- Shuts the underside of a drone's hollow front arm after the wires are in, and forms the lower eye of its hinge.
- Datum: hinge pin axis, at the arm's underside; x toward the rotor, z up.
- The arm is PA6-GF30. Its channel is 8 mm wide at the mouth, with a ledge each side 1.3 mm up, and ends at x 157.7. Up to x 14.2 it is open to the full 10.6 mm width, 2.8 mm deep. Near the pin its side walls are cut away for the wires: up to x 3.5, and up to x 11 on the side it folds to.
- The arm's upper eye ends at z 7.4. A spring presses it down with up to 149 N, which must reach a 7 mm washer at z 0.
- Pin: 3 mm, hardened, turning in this part. Side force at the eye: about 210 N.
- Wires pass the pin from 2.8 mm off its axis.
- 6,000 a year; outdoors, -10 to 40 °C.

The strip becomes part of the arm, so it is moulded in the arm's own PA6-GF30 and the two can be welded along both ledges. Past the wires' opening, which ends at x 11, the arm then works as a closed box.

Most of it is a plain strip 7.8 mm wide and 1.3 mm thick, flush with the underside and 157.5 mm long from the pin. At the hinge it thickens to a 2.8 mm ear, 10.4 mm wide. The 210 N from the pin spread over 3 x 2.8 mm make 25 MPa, which the filled nylon carries.

The strip is 0.1 mm clear of the channel each side, as the ear is of the arm's width; at the full 8 mm it could jam before it reached the ledges. It is welded by ultrasound, which flat faces would spread too widely to melt evenly. So a pointed ridge, 0.3 mm wide and high, runs along the top of each long edge, and a short one stands on each side of the ear from x 11.5, where both side walls are whole. As the ridges melt, the strip sinks 0.3 mm onto the ledges and the ear onto the walls. A 3 mm pin through both eyes lines it up for welding.

A post stands on the ear and meets the upper eye at z 7.4. It passes the spring's force straight to the washer, so the arm's side walls are not squeezed. It is 5.5 mm across, just inside the wires. Around the pin hole at least 15 mm² are left, or 10 MPa at 149 N. The hole is cored, then drilled and reamed to 3.03 mm.

CAD program (build123d, mm):

```python
"""Front arm strip. The origin is on the hinge pin's axis at the arm's top face, so the underside, z 0 in the brief, is at z = -13 here."""

import math
from build123d import *

DRAFT = 1.0
CORE_DRAFT = 0.55
SIDES = (1, -1)
HALF = 35.5
TOP_DECK_Z = 71
ARM_W = 10.6
ARM_H = 13
ARM_WALL = 1.3
KNUCKLE_H = 5.6
POD_D = 31
PIVOT_X = 43
PIN_D = 3
SHIM = 0.5
ENDS = {
    "front": dict(y=-80, top=74.5, rotor=(202, -152), fold=110, seat=-9, notch=11, leg=61.5, lamp=15.5, plate=3, tongue=TOP_DECK_Z,
                  plan=[(HALF, -98.5), (37.5, -98), (38, -95), (50.3, -95.8), (50.3, -72.5), (38, -69.5), (37.5, -67), (HALF, -66.5)], hollow=(44.5, -91.3, 4.5, 80), screw=(38.9, -87.9),
                  facets=[((36, -83, 88.3), (50, -85.5, 83.5), (36, -76, 88.3)), ((36, -83, 88.3), (36, -95, 84.3), (50, -85.5, 83.5)), ((36, -76, 88.3), (50, -78, 83.5), (36, -68, 83))]),
    "rear": dict(y=55, top=31.3, rotor=(170, 152), fold=-123, seat=-6.3, notch=22, leg=18.3, lamp=12.5, plate=4, tongue=22.5,
                 plan=[(HALF, 36.5), (52.5, 50), (52.5, 65), (HALF, 65)], hollow=(40.6, 45.4, 3.2, 35), screw=(38.4, 62.3),
                 facets=[((36, 40, 41.2), (50, 40, 41.2), (36, 60, 41.2)), ((HALF, 36.5, 34.5), (52.5, 50, 34.5), (HALF, 43, 41.2)), ((52.5, 50, 38), (52.5, 66, 38), (50, 50, 41.2))]),
}
TONGUE_SCREW_X = 29
TONGUE_SCREW_Y = 6
STEEP, GENTLE = (5, 0.07), (18, 0.024)  # for the hinge's detent, a separate part; the strip does not use them
TOOTH_FLAT = 3
for e in ENDS.values():
    e["length"] = math.hypot(e["rotor"][0] - PIVOT_X, e["rotor"][1] - e["y"])
    e["heading"] = math.degrees(math.atan2(e["rotor"][1] - e["y"], e["rotor"][0] - PIVOT_X))
    e["turn"] = math.copysign(1, e["fold"])
    e["foot"] = e["top"] - ARM_H - SHIM
    e["crest"] = abs(e["fold"]) / 2 - STEEP[0] - GENTLE[0] - TOOTH_FLAT
    e["midway"] = e["heading"] + e["fold"] / 2
    e["ear"] = e["notch"] + 3
    e["screws"] = [(TONGUE_SCREW_X, e["y"] + s * TONGUE_SCREW_Y) for s in SIDES]


def slope(degrees):
    return math.tan(math.radians(degrees))


def spot(along, u, v, level):
    return Vector({"x": (level, u, v), "y": (u, level, v), "z": (u, v, level)}[along])


def outline(points, level, along="z", inset=0.0):
    """A closed wire through (u, v) or (u, v, corner radius), drawn in by inset."""
    flat = [Vector(p[0], p[1]) for p in points]
    hand = math.copysign(1, sum(a.cross(b).Z for a, b in zip(flat, flat[1:] + flat[:1])))
    corners = []
    for k, p in enumerate(flat):
        a, b = (p - flat[k - 1]).normalized(), (flat[(k + 1) % len(flat)] - p).normalized()
        bend = math.atan2(a.cross(b).Z, a.dot(b))
        left = Vector(-a.Y - b.Y, a.X + b.X).normalized()
        p += left * (hand * inset / math.cos(bend / 2))
        r = max(points[k][2] - inset * hand * math.copysign(1, bend), 0.2) if len(points[k]) > 2 and points[k][2] else 0
        run = r * math.tan(abs(bend) / 2)
        corners.append([spot(along, q.X, q.Y, level) for q in (p - a * run, p + left * math.copysign(r / math.cos(bend / 2) - r, bend), p + b * run)])
    edges = []
    for here, following in zip(corners, corners[1:] + corners[:1]):
        if (here[0] - here[2]).length > 1e-6:
            edges.append(Edge.make_three_point_arc(*here))
        edges.append(Edge.make_line(here[2], following[0]))
    return Wire(edges)


def prism(points, start, end, draft=0.0, along="z", inset=0.0):
    """The outline at start, drawn out to end and narrowing by the draft."""
    first = outline(points, start, along, inset)
    if not draft:
        return Solid.extrude(Face(first), spot(along, 0, 0, end - start))
    return Solid.make_loft([first, outline(points, end, along, inset + abs(end - start) * slope(draft))], ruled=True)


def rect(u0, u1, v0, v1, r=0):
    return [(u0, v0, r), (u1, v0, r), (u1, v1, r), (u0, v1, r)]


def peg(u, v, d, start, end, draft=0.0, along="z"):
    """A round post or hole, d across at start and narrowing by the draft toward end."""
    plane = Plane(spot(along, u, v, start), z_dir=spot(along, 0, 0, end - start))
    if not draft:
        return Solid.make_cylinder(d / 2, abs(end - start), plane)
    return Solid.make_cone(d / 2, d / 2 - abs(end - start) * slope(draft), abs(end - start), plane)


def turned(profile):
    """A solid of revolution about z from (radius, z) corners."""
    return Solid.revolve(Face(Wire.make_polygon([(r, 0, z) for r, z in profile])), 360, Axis.Z)


def cut(*solids):
    add(list(solids), mode=Mode.SUBTRACT)


def bore_of(hole):
    """What a jig-drilled hole takes away: the drill with its point, then reamer, tap and countersink."""
    r, depth = hole["d"] / 2, hole["depth"]
    wide, reach = hole.get("tap", hole.get("ream", 0)) / 2, hole.get("tap_depth", depth - 0.5)
    profile = [(0, depth + r / slope(59)), (r, depth), *([(r, reach), (wide, reach)] if wide else [])]
    mouth, sink = wide or r, hole.get("countersink", 0) / 2
    profile += [(mouth, sink - mouth), (sink, 0), (sink, -0.5)] if sink else [(mouth, -0.5)]
    return Plane(hole["at"], z_dir=hole["along"]) * turned([*profile, (0, -0.5)])


CHANNEL_HALF = ARM_W / 2 - ARM_WALL
STRIP_T = 1.3
EAR_T = 2.8
PLAY = 0.1  # each side, between the strip and the arm
RIDGE = 0.3  # width and height of the ridges that melt into the ultrasonic weld
POST_D = 5.5
ARM_BORE = dict(along=(0, 0, 1), d=2.85, ream=PIN_D + 0.03)
STRIP_HOLES = [dict(at=(0, 0, -ARM_H), depth=ARM_H - KNUCKLE_H + 1.5, **ARM_BORE)]


def strip_moulding(end):
    """The strip's thick ear, as wide as the arm, is the hinge's lower eye. Its post carries the spring's force from the arm's upper eye to the washer."""
    half, ear, tip = ARM_W / 2 - PLAY, ENDS[end]["ear"], ENDS[end]["length"] - POD_D / 2 - ARM_WALL - 0.2
    edge = CHANNEL_HALF - PLAY
    crest = edge - RIDGE / 2 - 0.04  # keeps a ridge's foot inside the drafted edge
    runs = [(ear + 0.3, tip - 0.3, STRIP_T - ARM_H), (ENDS[end]["notch"] + 0.5, ear - 0.3, EAR_T - ARM_H)]  # on the strip, and on the ear past the wires' opening
    with BuildPart() as strip:
        add(prism(rect(0, tip, -edge, edge), -ARM_H, STRIP_T - ARM_H, DRAFT))
        add(prism([(-half, -half, half - 0.1), (ear, -half), (ear, half), (-half, half, half - 0.1)], -ARM_H, EAR_T - ARM_H, DRAFT))
        add(peg(0, 0, POST_D, EAR_T - ARM_H, -KNUCKLE_H, DRAFT))
        add([prism([(s * crest - RIDGE / 2, z), (s * crest + RIDGE / 2, z), (s * crest, z + RIDGE)], x0, x1, along="x") for s in SIDES for x0, x1, z in runs])
        cut(peg(0, 0, 2.5, -KNUCKLE_H, -ARM_H, CORE_DRAFT))
    return strip.part


blank = strip_moulding("front")
holes = STRIP_HOLES

with BuildPart() as piece:
    add(blank)
    cut(*map(bore_of, holes))

result = piece.part
```
